A screw closes and opens a clamp jaw made of 14 leaves. This part sits between the screw's turning tip and the leaves.

Datum: x = 0 at the floor of the leaves' T-slot, positive towards the screw.

- Push all the leaves, over a stack height of 17.7 mm, with up to 4 kN. Pull them back when the screw is reversed.
- The T-slot's groove is 21.2 mm wide and 3.3 mm deep. Its mouth is 15.6 mm wide and ends at x = 7.5.
- The screw ends in a button 8.4 mm across and 2.5 mm long, behind a neck 4.5 mm across and 5.3 mm long. Above the neck the screw is 8.4 mm again.
- The part must go over the neck from the side, along the stack's height.
- Fully open, it must stop on the flat face of the screw's nut block, at x = 10.5.
- Two plates, 18.2 mm apart, cover the stack and keep the part in its slot.
- 10,000 a year, greased or oily.

The part has one plan outline that runs along the stack's height, so it slides over the neck and into the T-slot in one move.

A 3 mm back lies on the slot's floor. It is 20.6 mm wide and 17.7 mm high, so it reaches every leaf. The leaves support it directly behind the button, which puts it in compression there. The button covers only 8.4 mm of the height, so the back also bends to push the outer leaves. With 4 kN spread evenly, each half takes 2 kN, 2.6 mm further out than the button's push: 5.3 Nm on 20.6 x 3² / 6 = 31 mm³, or about 170 MPa even without the help of the hooks. Hardened sintered steel bears that. Its ends are the ears that pull on the slot's lips.

A pocket 9.4 mm wide and 2.8 mm deep takes the button. Two hooks close round the neck with a 4.8 mm gap. They are 4.7 mm thick, which leaves play in the 5.3 mm neck. They run out to x = 10.5 and form the opening stop. Beyond the stack they are 10 mm high.

This outline has no undercut along its height, so it is pressed from steel powder, sintered and hardened against the turning button, then blackened.

The model, in FreeCAD:

```python
"""Thrust piece. The screw's tip pushes its back onto all the sliding leaves; its hooks and ears draw them open.

Here the floor of the T-slot is at x = -30.5 and the screw lies towards -x; z = 0 is at half the stack's height.
"""

import FreeCAD as App
import Part
from FreeCAD import Vector

NUT_REAR = -51.5
JAW_T, SPACER_T, PAIRS = 1.1, 1.5, 7  # each jaw leaf runs in the gap that a thicker spacer keeps, with room for the strip's tolerance
TOP_T = 1  # the thin top leaf keeps the sliding stack free between the plates
LEAF_FRONT = -38
JAW_OPEN = 10.5
SEAT_X, THRUST_PLAY = -30.5, 0.3  # floor and play of the T-slot that takes the thrust piece
THRUST_T, THRUST_W, EAR_W, POCKET_W = 3, 15, 20.6, 9.4  # its back, body and ears, and the pocket for the screw's button
HOOK_H = 10  # its hooks stand out of the stack, and stop the open jaw on the nut block
NECK_D = 4.5
BUTTON_L = 2.5
PAIR_T = JAW_T + SPACER_T
GAP = PAIRS * PAIR_T
STACK_H = GAP - SPACER_T + TOP_T  # of the sliding stack
TIP_X, HOOK_FRONT = SEAT_X - THRUST_T, NUT_REAR + JAW_OPEN
HOOK_X = TIP_X - BUTTON_L - THRUST_PLAY
HOOK_Y = (NECK_D + THRUST_PLAY) / 2


def both_sides(half):
    """An outline of corners (x, y, radius), from its half on +y."""
    return half + [(x, -y, r) for x, y, r in reversed(half) if y]


def fillet_at(shape, point, radius):
    """Fillet the edge whose middle is nearest to the point."""
    edge = min(shape.Edges, key=lambda e: e.CenterOfMass.distanceToPoint(point))
    return shape.makeFillet(radius, [edge])


THRUST = both_sides([(SEAT_X, EAR_W / 2, 0.8), (TIP_X, EAR_W / 2, 0.8), (TIP_X, THRUST_W / 2, 0.5), (HOOK_FRONT, THRUST_W / 2, 1), (HOOK_FRONT, HOOK_Y, 0.5),
                     (HOOK_X, HOOK_Y, 0.2), (HOOK_X, POCKET_W / 2, 0.5), (TIP_X, POCKET_W / 2, 0.5)])

outline = [Vector(x, y, -STACK_H / 2) for x, y, r in THRUST]
piece = Part.Face(Part.makePolygon(outline + outline[:1])).extrude(Vector(0, 0, STACK_H))
for x, y, radius in THRUST:
    piece = fillet_at(piece, Vector(x, y, 0), radius)

# side view: the full stack height at the back, the lower hooks in front
profile = [Vector(x, -EAR_W, z) for x, z in [
    (SEAT_X, STACK_H / 2), (LEAF_FRONT, STACK_H / 2), (LEAF_FRONT, HOOK_H / 2), (HOOK_FRONT, HOOK_H / 2),
    (HOOK_FRONT, -HOOK_H / 2), (LEAF_FRONT, -HOOK_H / 2), (LEAF_FRONT, -STACK_H / 2), (SEAT_X, -STACK_H / 2),
]]
side = Part.Face(Part.makePolygon(profile + profile[:1])).extrude(Vector(0, 2 * EAR_W, 0))
for z in (HOOK_H / 2, -HOOK_H / 2):
    side = fillet_at(side, Vector(LEAF_FRONT, 0, z), 0.5)

result = piece.common(side)
Part.show(result)
```
